An indoor drone needs a band of light that can be seen from all sides. This piece carries the LED strip under the drone's four arms. Radii are from the drone's vertical axis; the arms' flat undersides are the datum.

- Arms at 45° to the drone's sides, each with a pilot hole for a 2.2 x 6.5 thread-forming screw at radius 128 mm.
- On each arm's line, motor screws reach out to radius 115 mm and hang 2.2 mm down; stay clear of them.
- Strip: self-adhesive, 10 mm wide, 0.4 thick, 60 LEDs a metre, each 5 x 5 x 1.4 mm. It faces outward and must not be the first thing that is scraped.
- Depth below the arms: 25 mm at most. Greatest radius: 150 mm.
- Shock in a fall: 120 g. Piece and strip together under 50 g.
- 2,000 a year.

The strip needs a smooth, closed path and protected edges. I mould the hoop in one piece in unfilled PA6, which flexes when the ball is knocked.

Its plan is a square of 210 mm with 65 mm corner radii, wide enough for the strip to bend round. At the arms the inside lies at about radius 119.5 mm, clear of the motor screws. The wall is about 2 mm thick and the hoop 13.6 mm high.

A 2 mm flange on top and a 1.2 mm lip below leave a channel of 10.4 mm for the 10 mm strip. Strip and LED are 1.8 mm thick together, and the wall's draft sets them back by about 0.1 mm, so the LEDs reach out 1.7 mm. Both edges stand out by 2.3 mm, some 0.6 mm further, and meet a scrape first. Edges of 1.8 mm would save about 1.3 g, but leave only the draft's 0.1 mm, less than moulding and strip may vary. This channel is an undercut all round, which four slides in the mould form.

Four lugs reach out to the screws at radius 128 mm. With about 42 g of hoop and strip, 120 g of shock is some 49 N, or 12 N a screw.

The part in CadQuery (millimetres):

```python
"""Light hoop. A channel for the strip, hung under the four arms; z = 0 is its top."""

import math
import cadquery as cq

DRAFT = 1


def tan(angle):
    return math.tan(math.radians(angle))


HOOP_SIZE, HOOP_CORNER, HOOP_HEIGHT, HOOP_WALL, HOOP_FLANGE, HOOP_LIP = 210, 65, 13.6, 2, 2.3, 1.2  # flange and lip stand some 0.6 proud of the LEDs
HOOP_SCREW_R, LUG_WIDTH, HOOP_HOLE = 128, 8, 2.4


def hoop_plan(grow):
    size = HOOP_SIZE + 2 * grow
    return cq.Sketch().rect(size, size).vertices().fillet(HOOP_CORNER + grow).reset()


def hoop_draft(bottom, top):
    return (
        cq.Workplane("XY", origin=(0, 0, -HOOP_HEIGHT))
        .placeSketch(
            hoop_plan(bottom),
            hoop_plan(top).moved(cq.Location(cq.Vector(0, 0, HOOP_HEIGHT))),
        )
        .loft()
    )


draft = HOOP_HEIGHT * tan(DRAFT)

lip = (
    cq.Workplane("XY", origin=(0, 0, -HOOP_HEIGHT))
    .placeSketch(hoop_plan(HOOP_FLANGE))
    .extrude(HOOP_LIP)
)
flange = (
    cq.Workplane("XY", origin=(0, 0, -HOOP_WALL))
    .placeSketch(hoop_plan(HOOP_FLANGE))
    .extrude(HOOP_WALL)
)
lugs = (
    cq.Workplane("XY", origin=(0, 0, -HOOP_WALL))
    .polarArray(HOOP_SCREW_R - LUG_WIDTH, 45, 360, 4)
    .slot2D(3 * LUG_WIDTH, LUG_WIDTH)
    .extrude(HOOP_WALL)
)

hoop = (
    hoop_draft(-draft, 0)
    .union(lip)
    .union(flange)
    .union(lugs)
    .cut(hoop_draft(-HOOP_WALL, -HOOP_WALL - draft))
    .faces(">Z")
    .workplane(origin=(0, 0, 0))
    .polarArray(HOOP_SCREW_R, 45, 360, 4)
    .hole(HOOP_HOLE)
)

result = hoop
```
